This is the right half of the skin behind an unmanned helicopter's mast. A left half meets it on the centre plane, and the canopy along (10, 615), (−33, 543), (−183, 301), (−147, 294) in x and z; a belly pan starts there. Datum: mast axis at ground level; x forward, y left, z up, in mm.

It lands on M4 posts at (−300, 490), (−228, 490) and (−271, 434) in x and z, ending at y = −70, −83 and −79. Two rings that slide along the aluminium boom also hold it: x −650, y −33, M4 at z 494 and 468; x −968, y −27, M2.5 at z 477.5 and 464.5. M3 threads on rubber wait at (−630, −9, 521) and (−165, −22, 274).

The tail shaft leaves at x −1,072, z 477. A bellcrank stands out at x −1,053 to −1,037, z 455 to 479, and its pushrod crosses the side at z 472 as far forward as x −990. An aerial hangs at x −874 down to z 385. Blade tips dip to z 527 at x −874, and the rotor's links turn up to 37 mm from the mast axis where they pass through the top. Outdoors, in sun; 100 a year.

A skin over a metre long, at 100 a year, suits vacuum-formed ABS: one simple tool, then a router trims edge and openings. Bare ABS turns brittle in sun, so the outside is painted. I form 2.5 mm sheet over the tool: the half's girth is 1.3 to 1.54 times its height, so the sheet thins to between 1.9 and 1.6 mm, and the wall is drawn at 1.6 mm. The accurate face is the inner one, which lands on the posts. Splitting at the centre plane lets the half lift off its tool sideways; each half is trimmed 0.1 mm short of the plane.

The hull is faceted with rounded creases, which stiffen thin sheet. Each side screw has a flat formed seat, 10.5 mm across for M4; the two M2.5 screws share one of 20 mm.

In 30 K of sun the plastic outgrows aluminium by 1.3 mm between x −300 and −968. The sliding rings take that up, and holes of 5 mm for M4 and 3.4 mm for M2.5 take the rest.

At the tail a 35 mm round opening clears the shaft, a 46 x 28 mm window the bellcrank, and a 9 mm slot the pushrod. A round-footed stub below covers the aerial.

The part in CadQuery (millimetres):

```python
"""Rear shell right."""

import math
import cadquery as cq

BOOM_Z = 477
TAIL_X = -1072
FRAME_Y = 35
FRAME_T = 2
FRAME_OUT = FRAME_Y + FRAME_T
BAR_HOLE_Y = 22
WALL = 1.6
HULL = [
    (-1150, 482, (2, 481.6), (4, 480.6), (5.5, 479), (6.5, 477), (7, 474), (6.8, 472), (5.5, 469), (3, 467), 466),
    (-1141, 496, (4, 495.4), (8, 493.5), (11.5, 490), (14, 484), (14.5, 476), (14.5, 468), (13, 460), (7, 455), 454),
    (-1120, 507, (5, 506.4), (11, 504), (16, 499), (19, 491), (20, 478), (20, 467), (19, 455), (10, 447), 446),
    (-1085, 517, (6, 516.4), (12, 514), (18, 508), (22, 499), (23, 480), (23, 467), (22, 452), (12, 442), 441),
    (-1045, 524, (6, 523.4), (12, 521), (18, 515), (23, 503), (24, 481), (24, 467), (23, 451), (12, 439), 438),
    (-1005, 509, (6, 508.4), (13, 507), (19, 503), (25, 495), (27, 481), (27, 467), (26, 451), (13, 436), 435),
    (-960, 504, (7, 503.4), (14, 502), (21, 499), (28, 492), (30, 481), (30, 467), (29, 451), (14, 434), 433),
    (-800, 510, (8, 509.4), (15, 508), (22, 505), (31, 496), (33, 480), (33, 466), (32, 451), (15, 432), 431),
    (-650, 522, (8, 521.4), (16, 520), (24, 517), (35, 506), (36, 480), (36, 464), (35, 450), (17, 428), 427),
    (-500, 528, (9, 527.4), (19, 526), (29, 523), (43, 511), (45, 470), (45, 453), (44, 436), (21, 409), 407),
    (-410, 535, (10, 534.2), (23, 532), (36, 527), (54, 511), (57, 458), (57, 440), (55, 420), (27, 383), 381),
    (-310, 558, (12, 557), (29, 548), (47, 540), (70, 517), (74, 446), (74, 432), (72, 404), (38, 349), 346),
    (-255, 570, (15, 569), (33, 560), (55, 554), (80, 532), (84, 439), (86, 428), (83, 390), (50, 320), 316),
    (-190, 582, (19, 581), (40, 572), (63, 566), (90, 544), (94, 436), (100, 421), (91, 332), (63, 283), 278),
    (-110, 592, (25, 590), (47, 578), (73, 574), (100, 548), (103, 432), (112, 415), (97, 306), (71, 266), 261),
    (0, 598, (42, 595), (57, 577), (78, 573), (105, 546), (108, 426), (118, 407), (100, 290), (75, 256), 251),
    (70, 591, (30, 588), (51, 568), (77, 563), (104, 541), (108, 422), (118, 402), (99, 288), (73, 256), 251),
    (135, 573, (24, 571), (45, 558), (73, 553), (101, 532), (105, 416), (114, 398), (94, 288), (67, 256), 251),
    (220, 547, (22, 545), (41, 540), (65, 533), (90, 511), (97, 407), (106, 391), (82, 294), (57, 260), 255),
    (290, 519, (20, 517), (37, 513), (56, 506), (81, 482), (87, 402), (94, 388), (72, 308), (47, 274), 269),
    (360, 490, (17, 488), (31, 484), (47, 474), (68, 450), (73, 397), (78, 385), (61, 318), (38, 280), 275),
    (430, 459, (14, 457), (24, 452), (35, 441), (50, 418), (54, 390), (56, 380), (45, 326), (28, 291), 286),
    (490, 428, (9, 426), (16, 421), (23, 412), (31, 396), (34, 381), (34, 372), (28, 333), (16, 304), 300),
    (525, 398, (6, 396), (10, 392), (14, 386), (18, 378), (19, 370), (19, 363), (16, 345), (9, 330), 327),
    (546, 371, (2, 370.6), (3.5, 369.6), (5, 368), (6, 366), (6.5, 363), (6.3, 361), (5, 357), (3, 354), 353),
]
HULL_SPAN = (HULL[0][0], 60)
BLEND = (0.42, 0.42, 0.33, 0.15, 0.1, 0.2, 0.18, 0.33)  # how far each crease is rounded, as a share of the facets beside it
SEAM = [(10, 615), (-33, 543), (-183, 301), (-117, 289), (0, 278), (136, 276), (252, 274), (252, 230)]
HALVES_GAP, SCOOP_BLEND, SEAT_SLOPE = 0.2, 5, 22
REAR_SCOOP = [((-308, 513, 8), (-334, 463, 8)), ((-348, 503, 3.5), (-366, 464, 3.5)), ((-394, 492, -1.5), (-404, 465, -1.5))]
BELLY_SCOOP = [((-244, 377, 7), (-188, 326, 4)), ((-285, 380, 4), (-243, 341, 2)), ((-335, 383, -2), (-322, 368, -2))]
TAIL_STEP = [((-1025, 498, 2.5), (-1030, 486, 1)), ((-1052, 504, 3.5), (-1056, 488, 1)), ((-1090, 498, 3), (-1088, 486, 1)), ((-1128, 489, -1.5), (-1125, 482, -1.5))]
STUB = [(445, -910, -834, 15), (425, -907, -838, 13), (382, -899, -850, 10)]  # z, rear x, front x, half width
STUB_R = 9
VENTS = [((-305, 513), (-331, 463), 5), ((-240, 375), (-186, 326), 5)]  # ends and width of each slot
MAST_HOLE = 80
SHELL_HOLE = {2.5: 3.4, 4: 5}  # the shell grows more than the frame, and creeps in these under its screws' flanges
PAN_END = -147
STANDOFFS = [(-300, 490, 33, 4), (-228, 490, 46, 4), (-271, 434, 42, 4)]
MID_RING, MID_RING_Y, MID_SCREWS_Z, TOP_SCREW = -650, 33, (494, 468), (-630, 9, 522.3)
END_RING = -968
END_RING_Y = 27
END_SCREWS_Z = (477.5, 464.5)
TAIL_OPENING_D, TAIL_SLOT_END = 35, -987
BELLY_SCREW = (-165, BAR_HOLE_Y, 272.7)
BELLY_SLOPE = 14
CLEAR = {2: 2.4, 2.5: 2.9, 3: 3.4, 4: 4.5, 5: 5.5}
REACH = 140  # from the centre plane to beyond the hull's side
Y = cq.Vector(0, 1, 0)
Z = cq.Vector(0, 0, 1)


def cached(function):
    """Keeps what the function has worked out."""
    known = {}

    def look_up(*args):
        if args not in known:
            known[args] = function(*args)
        return known[args]

    return look_up


def rod(at, along, d, length):
    return cq.Solid.makeCylinder(d / 2, length, cq.Vector(at), along)


def slot(a, b, width):
    """A slot through the right half, from a to b as seen from the side."""
    (x0, z0), (x1, z1) = a, b
    angle = math.degrees(math.atan2(z1 - z0, x1 - x0))
    return (
        cq.Workplane("XZ")
        .center((x0 + x1) / 2, (z0 + z1) / 2)
        .slot2D(math.hypot(x1 - x0, z1 - z0) + width, width, angle)
        .extrude(REACH)
    )


def between(rows, x):
    """The row at x, on curves through the given rows that never overshoot them."""
    k = max(i for i in range(len(rows) - 1) if rows[i][0] <= x or i == 0)

    def rate(i):
        i = min(max(i, 0), len(rows) - 2)
        return [(b - a) / (rows[i + 1][0] - rows[i][0]) for a, b in zip(rows[i], rows[i + 1])]

    def slope(i):
        return [2 * p * q / (p + q) if p * q > 0 else 0 for p, q in zip(rate(i - 1), rate(i))]

    h = rows[k + 1][0] - rows[k][0]
    t = (x - rows[k][0]) / h
    return [(1 + 2 * t) * (1 - t) ** 2 * a + t * (1 - t) ** 2 * h * p + t * t * (3 - 2 * t) * b + t * t * (t - 1) * h * q
            for a, b, p, q in zip(rows[k], rows[k + 1], slope(k), slope(k + 1))]


@cached
def corners(x):
    """The hull's creases at x from ridge to keel, as (half width, height)."""
    r = between([(s[0], 0, s[1], *(v for p in s[2:-1] for v in p), 0, s[-1]) for s in HULL], x)
    return [cq.Vector(w, z) for w, z in zip(r[1::2], r[2::2])]


@cached
def poles(x, wall=0):
    """The control points of the hull's section, six a crease; with wall, those of its inside. They run on past the centre plane."""
    c = corners(x)
    if not wall:
        ends = [c[0] + (c[0] - c[1]) * (2 / c[1].x), *((a + b) / 2 for a, b in zip(c[1:-2], c[2:-1])), c[-1] + (c[-1] - c[-2]) * (2 / c[-2].x)]
        out = ends[:1]
        for before, crease, after, end, share in zip(c, c[1:], c[2:], ends[1:], BLEND):
            a, b = crease + (before - crease) * share, crease + (after - crease) * share
            out += [(out[-1] + a) / 2, a, crease, b, (b + end) / 2, end]
        return out
    here, ahead, behind = poles(x), poles(x + 0.5), poles(x - 0.5)
    wide, middle, high = max(p.x for p in c), (c[0].y + c[-1].y) / 2, (c[0].y - c[-1].y) / 2
    steps, share, out = [(b - a).normalized() for a, b in zip(here, here[1:])], min(max((wide - 10) / 12, 0), 1), []
    for k, p in enumerate(here):
        sides = steps[max(k - 1, 0):k + 1]
        along = sum(sides, cq.Vector()).normalized()
        inward = cq.Vector(along.y, -along.x)
        thick = wall * min(math.hypot(1, (ahead[k] - behind[k]).dot(inward)), 1.8)
        offset = p + inward * (thick * (3 - along.dot(sides[0])) / 2)
        shrunk = p - cq.Vector(p.x / wide, (p.y - middle) / high) * thick
        out.append(offset * share + shrunk * (1 - share))
    for end, beside in ((0, 1), (-1, -2)):
        out[end] += (out[end] - out[beside]) * ((out[end].x + 2 + wall) / (out[beside].x - out[end].x))
    return out


def crease_curve(a, b, c, d, e, f, g):
    """The cubic B-spline with these control points and evenly spaced knots."""
    knots = [a, b / 4 + c * (7 / 12) + d / 6, (c + d * 4 + e) / 6, d / 6 + e * (7 / 12) + f / 4, g]
    return cq.Edge.makeSpline(knots, tangents=[(b - a) * 3, (g - f) * 3], parameters=[0.0, 1.0, 2.0, 3.0, 4.0], scale=False)


@cached
def section(x, wall=0):
    """The right half of the hull's section, one curve a crease."""
    points = [cq.Vector(x, -p.x, p.y) for p in poles(x, wall)]
    return [crease_curve(*points[k:k + 7]) for k in range(0, len(points) - 1, 6)]


def half_width(x, z):
    """How far the hull's side stands from the centre plane."""
    widths = []
    for station in (x // 2 * 2, x // 2 * 2 + 2):
        curve, low, high = section(station)[next(k for k, p in enumerate(poles(station)[6::6]) if p.y < z)], 0, 4
        for _ in range(16):
            t = (low + high) / 2
            low, high = (t, high) if curve.positionAt(t, mode="parameter").z > z else (low, t)
        widths.append(-curve.positionAt(t, mode="parameter").y)
    return widths[0] + (widths[1] - widths[0]) * (x % 2) / 2


def hull(x0, x1, wall=0):
    """The right half of the hull as a solid; with wall, the room inside it."""
    run = [0]
    for x in range(x0, x1):
        step = min(3 + 0.14 * min(x - x0, x1 - x), 24)  # sections lie close at the ends and where the shape turns
        run.append(run[-1] + math.hypot(1, max((b - a).Length for a, b in zip(corners(x), corners(x + 1)))) / step)
    count = round(run[-1])
    stations = []
    for k in range(count):
        s = run[-1] * k / count
        i = sum(r <= s for r in run) - 1
        stations.append(x0 + i + (s - run[i]) / (run[i + 1] - run[i]))
    stations.append(x1)
    curves = [section(x + wall * (max(1 - (x - x0) / 30, 0) ** 3 - max(1 - (x1 - x) / 30, 0) ** 3), wall) for x in stations]
    return cq.Solid.makeLoft([cq.Wire.assembleEdges([*c, cq.Edge.makeLine(c[-1].endPoint(), c[0].startPoint())]) for c in curves])


def recess(lines, wall=0):
    """What a scoop takes out of the hull's side; its walls blend round into floor and hull. With wall, what it takes out of the room inside."""
    middles = [cq.Vector(a[0] + b[0], a[1] + b[1]) / 2 for a, b in lines]
    rows = [((m - middles[0]).Length, *(v for x, z, depth in line for v in (x, z, half_width(x, z) - depth, max(depth, 0)))) for m, line in zip(middles, lines)]

    def edges(s):
        """Place, half width of the floor, and length of the wall along the cross line, of the upper and the lower edge."""
        here, ahead = between(rows, s), between(rows, s + 1)
        way = cq.Vector(here[5] - here[1], here[6] - here[2]).normalized()
        out = []
        for k in (1, 5):
            place = cq.Vector(here[k], here[k + 1])
            along = (cq.Vector(ahead[k], ahead[k + 1]) - place).normalized()
            out.append((place, here[k + 2], (SCOOP_BLEND + here[k + 3]) / way.cross(along).Length))
        return out

    def sunk(inside, width):
        return math.sin(math.pi / 2 * min(max(inside / width + 0.75, 0), 1)) ** 2

    back, grid = sum(edge[2] for edge in edges(0)) / 2, []
    for i in range(33):
        s = (rows[-1][0] + 0.75 * back) * (0.15 + 0.85 * i / 32) * i / 32 - 0.75 * back
        (a, floor_a, wall_a), (b, floor_b, wall_b) = edges(s)
        width, row = (b - a).Length, []
        for j in range(45):
            t = (width + 0.75 * (wall_a + wall_b)) * j / 44 - 0.75 * wall_a
            p, share = a + (b - a) * (t / width), sunk(s, back) * sunk(t, wall_a) * sunk(width - t, wall_b)
            row.append(cq.Vector(p.x, -(floor_a + (floor_b - floor_a) * t / width) * share - (half_width(p.x, p.y) + 0.35) * (1 - share), p.y))
        grid.append(row)
    if wall:
        normals = [[(grid[min(i + 1, 32)][j] - grid[max(i - 1, 0)][j]).cross(grid[i][min(j + 1, 44)] - grid[i][max(j - 1, 0)]).normalized() for j in range(45)] for i in range(33)]
        grid = [[p + n * math.copysign(wall, n.y) for p, n in zip(*pair)] for pair in zip(grid, normals)]
    return cq.Solid.extrudeLinear(cq.Face.makeSplineApprox(grid, tol=0.02), cq.Vector(0, -30, 0))


def seat(x, z, half, d, wall=0):
    """A flat, formed seat for a screw's head."""
    floor = d / 2 + wall * math.tan(math.radians(SEAT_SLOPE / 2))
    return cq.Solid.makeCone(floor, floor + 12 / math.tan(math.radians(SEAT_SLOPE)), 12, cq.Vector(x, wall - half, z), -Y)


def stub(wall=0):
    """The aerial's cover under the boom, with a round foot."""
    rows, (z, rear, front, half) = [(*row, wall) for row in STUB[:-1]], STUB[-1]
    rows += [(z - (STUB_R - wall) * math.sin(a), rear, front, half, STUB_R - (STUB_R - wall) * math.cos(a)) for a in map(math.radians, range(10, 90, 18))]
    frames = []
    for z, rear, front, half, inset in rows:
        outline = cq.Wire.makePolygon(
            [cq.Vector(rear + inset, inset - half, z), cq.Vector(front - inset, inset - half, z),
             cq.Vector(front - inset, half - inset, z), cq.Vector(rear + inset, half - inset, z)],
            close=True,
        )
        frames.append(outline.fillet2D(half - inset - 0.5, outline.Vertices()))
    return cq.Solid.makeLoft(frames, True)


def shell_screws():
    """x, z, half width of the seat, and thread of each screw in the side of the shell."""
    screws = [(x, z, FRAME_OUT + length + WALL, d) for x, z, length, d in STANDOFFS]
    screws += [(MID_RING, z, MID_RING_Y + WALL, 4) for z in MID_SCREWS_Z]
    screws += [(END_RING, z, END_RING_Y + WALL, 2.5) for z in END_SCREWS_Z]
    return screws


def shell_form(wall=0):
    """The body that a half shell is formed to, with its scoops and seats; with wall, the forming tool."""
    body = hull(*HULL_SPAN, wall).fuse(stub(wall))
    scoops = [recess(lines, wall) for lines in (REAR_SCOOP, BELLY_SCOOP, TAIL_STEP)]
    seats = [seat(x, z, half, 2 * d + 2.5, wall) for x, z, half, d in shell_screws() if x != END_RING]
    seats.append(seat(END_RING, sum(END_SCREWS_Z) / 2, END_RING_Y + WALL, 20, wall))
    return body.cut(*scoops, *seats)


def seam_height(x):
    """The seam along the canopy's lower edge."""
    (x0, z0), (x1, z1) = next(pair for pair in zip(SEAM[2:], SEAM[3:]) if x <= pair[1][0])
    return z0 + (z1 - z0) * (x - x0) / (x1 - x0)


def shell_outline():
    """Where a half shell is trimmed, seen from the side."""
    corner_x, corner_z = SEAM[2]
    return (
        cq.Workplane("XZ", origin=(0, -HALVES_GAP / 2, 0))
        .polyline([(-1170, SEAM[-1][1]), (-1170, SEAM[0][1]), *SEAM[:3], (PAN_END, seam_height(PAN_END)), (PAN_END, SEAM[-1][1])])
        .close()
        .extrude(REACH)
        .edges(cq.selectors.NearestToPointSelector((corner_x, -REACH / 2, corner_z)))
        .fillet(5.5)
    )


def tail_opening():
    """The opening for the tail shaft, bellcrank and pushrod, seen from the side."""
    crank = (
        cq.Workplane("XZ")
        .polyline([(TAIL_X - 8, 453), (TAIL_X + 38, 453), (TAIL_X + 38, 481), (TAIL_X - 8, 481)])
        .close()
        .extrude(REACH)
        .edges("|Y")
        .fillet(3)
    )
    return (
        cq.Workplane("XZ")
        .center(TAIL_X, BOOM_Z)
        .circle(TAIL_OPENING_D / 2)
        .extrude(REACH)
        .union(crank)
        .union(slot((TAIL_X + 30, 472), (TAIL_SLOT_END - 4, 472), 9))
    )


def belly_hole():
    """Where a rear shell's screw enters the belly."""
    x, y, z = BELLY_SCREW
    inward = cq.Vector(math.sin(math.radians(BELLY_SLOPE)), 0, math.cos(math.radians(BELLY_SLOPE)))
    return rod(cq.Vector(x, -y, z) - inward * 10, inward, CLEAR[3], 20)


def half_shell():
    body = shell_form().intersect(shell_outline().val()).clean()
    openings = [slot(*vent).val() for vent in VENTS] + [rod((0, 0, 570), Z, MAST_HOLE, 40)]
    openings += [rod((x, 3 - half, z), -Y, SHELL_HOLE[d], 6) for x, z, half, d in shell_screws()]
    x, y, z = TOP_SCREW
    openings += [rod((x, -y, z - 10), Z, CLEAR[3], 20), belly_hole()]
    return body.cut(*openings).cut(shell_form(WALL)).clean()


result = cq.Workplane(obj=half_shell()).cut(tail_opening())
```
